The carriage of a gantry cutting machine is built on this part. Positions are (across, up) from the midpoint of its four guide blocks, in mm.

The blocks, 84 long and 48 high, sit behind it at (±60, ±105), each with M6 threads on 35 x 35. A torch lifter lies flat on the front, held by M6 screws from the front at (0, -157), (0, 90) and (±52, 165). Behind are a drive shelf with M6 threads in its edge at (±30, 190.5) and (±85, 190.5), a valve plate with M6 screws at (±18, 335), and a box with M4 at (-68, 233) and (-68, 337). An arm rests on the top edge, 356 up, with M6 at 66 and 94 across. A coil takes M4 in the left edge, 260 and 350 up. If the carriage overruns its travel, a side edge of the plate hits a rubber buffer, 30 across and centred 155 below the midpoint. A jammed torch pushes up with 1.2 kN, 293 ahead of the blocks. 60 a year; moving mass matters.

Everything bolts to this plate, so it needs two flat faces, threads in faces and edges, and little mass. It is milled from 6061-T6 tooling plate, 16 mm thick.

- **Strength.** The jammed torch gives 1.2 kN x 293 mm = 0.35 kN m. Across a row of counterbored holes that is about 50 MPa, far below what the alloy bears.
- **Flat front.** The lifter covers some of the block screws, so the twenty screws for blocks and shelf are sunk 7 mm deep for their 6 mm heads. They bear on 9 mm of metal.
- **Threads.** The lifter, valve plate and box use threads cut through the plate. The arm's M6 threads go 16 mm down into the top edge, the coil's M4 11 mm into the side.
- **Size.** At 210 mm wide it covers the blocks with 3 mm to spare. It ends 170 mm below the datum, 13 mm past the lowest lifter screw and level with the buffers' lower edge. Cut shorter to save mass, it would lose part of its hold on them.

CAD program (FreeCAD, mm):

```python
"""Carriage plate."""

import math
import FreeCAD as App
import Part
from FreeCAD import Vector

DOWN = Vector(0, 0, -1)
RIGHT = Vector(1, 0, 0)
BACK = Vector(0, 1, 0)
FRONT = Vector(0, -1, 0)
PITCH = {3: 0.5, 4: 0.7, 5: 0.8, 6: 1, 8: 1.25, 10: 1.5, 12: 1.75, 16: 2, 20: 2.5}
CLEAR = {3: 3.4, 4: 4.5, 5: 5.5, 6: 6.6, 8: 9, 10: 11, 12: 13.5, 16: 17.5}
COUNTERBORE = {5: 10, 6: 11}


def grid(xs, ys, zs):
    return [(x, y, z) for x in xs for y in ys for z in zs]


def pair(half, middle=0):
    return (middle - half, middle + half)


def level(spots, x=None, y=None, z=None):
    """The same hole pattern on another face."""
    return [tuple(v if new is None else new for v, new in zip(spot, (x, y, z))) for spot in spots]


MODULE = 2
PINION_TEETH = 24
BACKLASH = 0.06
PINION_R = MODULE * PINION_TEETH / 2
MESH_R = PINION_R - BACKLASH / math.tan(math.radians(20))  # from the pitch line to a pinion that its spring holds on both flanks
RACK_H = 20
SHELF_T = 12
SHELF_OVER_RACK = 17
BEAM_H = 290
BEAM_Y = 100
STRIP_T = 14.5
GUIDE_25 = dict(w=23, h=22, screw=6, seat=13, block=(48, 84, 40), holes=(35, 35), tap=6, deep=8)  # HGR25, HGH25CA
CROSS_RACK_LINE = 48
CARRIAGE_W, CARRIAGE_T, CARRIAGE_Z = 210, 16, (-170, 356)
DRIVE_OFFSET = 15
CARRIAGE_Y = BEAM_Y - STRIP_T - GUIDE_25["block"][2]
BLOCK_SPOTS = grid(pair(60), [0], pair(105))
CROSS_DRIVE = (DRIVE_OFFSET, BEAM_Y + CROSS_RACK_LINE + MESH_R - CARRIAGE_Y, BEAM_H / 2 + STRIP_T + RACK_H + SHELF_OVER_RACK)
CROSS_SHELF_MID = CROSS_DRIVE[2] - SHELF_T / 2
CROSS_SHELF_HOLES = grid((-85, -30, 30, 85), [0], [CROSS_SHELF_MID])
CHAIN_ARM_HOLES = grid((66, 94), [-CARRIAGE_T / 2], [CARRIAGE_Z[1]])
VALVE_PLATE_HOLES = grid(pair(18), [0], [335])
COIL_AT = (-CARRIAGE_W / 2, -CARRIAGE_T / 2, 305)
COIL_HOLES = pair(45)
JUNCTION_AT = (-68, 0, 285)
JUNCTION_HOLES = pair(52)
LIFTER_Z = -215
LIFTER_HOLES = [(0, 0, 58), (0, 0, 305), *grid(pair(52), [0], [380])]


def moved(place, spots):
    return [tuple(place.multVec(Vector(*spot))) for spot in spots]


def patterns(spots, pattern):
    return [tuple(Vector(*spot) + Vector(*hole)) for spot in spots for hole in pattern]


def holes(shape, spots, way, d, depth):
    return shape.cut([Part.makeCylinder(d / 2, depth, Vector(*spot), way) for spot in spots])


def tapped(shape, spots, way, size, depth):
    """Blind threads, drilled three pitches deeper."""
    pitch = PITCH[size]
    shape = holes(shape, spots, way, size, depth)
    return holes(shape, spots, way, round(size - pitch, 1), depth + 3 * pitch)


def counterbored(shape, spots, way, size, depth, seat):
    """Through holes for cap screws whose heads bear on seat mm of metal."""
    shape = holes(shape, spots, way, CLEAR[size], depth)
    return holes(shape, spots, way, COUNTERBORE[size], depth - seat)


def block_holes(guide):
    return grid(pair(guide["holes"][1] / 2), pair(guide["holes"][0] / 2), [guide["block"][2]])


ON_FACE = App.Placement(Vector(0, 0, 0), App.Rotation(Vector(1, 0, 0), 90))  # a guide on a face that looks to -y, running along x
BLOCK_SCREWS = level(patterns(BLOCK_SPOTS, moved(ON_FACE, block_holes(GUIDE_25))), y=-CARRIAGE_T)

plate = Part.makeBox(CARRIAGE_W, CARRIAGE_T, CARRIAGE_Z[1] - CARRIAGE_Z[0], Vector(-CARRIAGE_W / 2, -CARRIAGE_T, CARRIAGE_Z[0]))
plate = plate.makeFillet(3, [e for e in plate.Edges if e.BoundBox.YLength > CARRIAGE_T / 2])
plate = counterbored(plate, BLOCK_SCREWS + level(CROSS_SHELF_HOLES, y=-CARRIAGE_T), BACK, 6, CARRIAGE_T, 9)
plate = holes(plate, patterns([(0, 0, LIFTER_Z)], LIFTER_HOLES), FRONT, 6, CARRIAGE_T)
plate = holes(plate, VALVE_PLATE_HOLES, FRONT, 6, CARRIAGE_T)
plate = holes(plate, patterns([JUNCTION_AT], grid([0], [0], JUNCTION_HOLES)), FRONT, 4, CARRIAGE_T)
plate = tapped(plate, CHAIN_ARM_HOLES, DOWN, 6, 16)
plate = tapped(plate, patterns([COIL_AT], grid([0], [0], COIL_HOLES)), RIGHT, 4, 11)

result = plate
Part.show(result)
```
